Design the contact that a robot offers to its charging dock. Two sit side by side at 69 mm centres and carry 5 A at 29 V. We need 120 a year.

The dock's sprung tip is 8 mm across and presses with 20 N. The robot parks within ±20 mm sideways and ±10 mm in height, so the tip may land anywhere in that field and will drag across the edge now and then. Keep at least 10 mm between the two contacts.

From the contact's middle, the insulating plate behind it has holes for M4 screws at ±16 along its length. A cable lug is screwed to the bare back at the middle, also M4. Screws enter up to 5.2 mm. Nothing may stand out of the front face. The place is damp and gets splashed.

The parking error sets the face. The tip needs 2 × (20 + 4) = 48 mm by 2 × (10 + 4) = 28 mm of flat. A block of 56 × 33 mm with a 1 mm chamfer offers 54 × 31, and at 69 mm centres leaves 13 mm between the two.

It is free-cutting brass, left bare: it conducts well, does not rust in damp air and mills quickly from flat bar in two set-ups. The chamfer and 5 mm corners let the tip ride on without catching.

All three M4 threads are blind and come in from the back, so the front stays plain. They are 6.4 mm deep, and the core drill goes 2.1 mm further. In a 10 mm block that leaves 1.5 mm of brass in front of the hole's full width. The drill's point, which the program leaves out, goes another 1 mm, so the thinnest spot is 0.5 mm and the front stays closed.

CAD program (build123d, mm):

```python
"""Charging pad."""

from build123d import *

PITCH = {3: 0.5, 4: 0.7, 5: 0.8, 6: 1, 8: 1.25}  # ISO 261 coarse threads
CORE = {3: 2.5, 4: 3.3, 5: 4.2, 6: 5, 8: 6.8}  # tap drills
PAD_W = 56
PAD_H = 33
PAD_T = 10
PAD_SCREW_X = 16
Z = Vector(0, 0, 1)
UNDER = (Align.CENTER, Align.CENTER, Align.MAX)


def seat(point, way=Z, along=None):
    """A place whose z axis points the given way."""
    return Plane(point, x_dir=along, z_dir=way).location


def seats(points, way=Z):
    return [seat(p, way) for p in points]


def drill(d, depth, points, way=Z):
    """Holes into the face that looks the given way."""
    with Locations(*seats(points, way)):
        Cylinder(d / 2, depth, align=UNDER, mode=Mode.SUBTRACT)


def tap(m, depth, points, way=Z):
    """Blind threads, with the core hole three pitches deeper."""
    drill(m, depth, points, way)
    drill(CORE[m], depth + 3 * PITCH[m], points, way)


with BuildPart() as pad:
    with BuildSketch():
        RectangleRounded(PAD_W, PAD_H, 5)
    extrude(amount=PAD_T)
    chamfer(pad.edges().group_by(Axis.Z)[-1], 1)
    tap(4, 6.4, [(k * PAD_SCREW_X, 0, 0) for k in (-1, 0, 1)], -Z)

result = pad.part
```
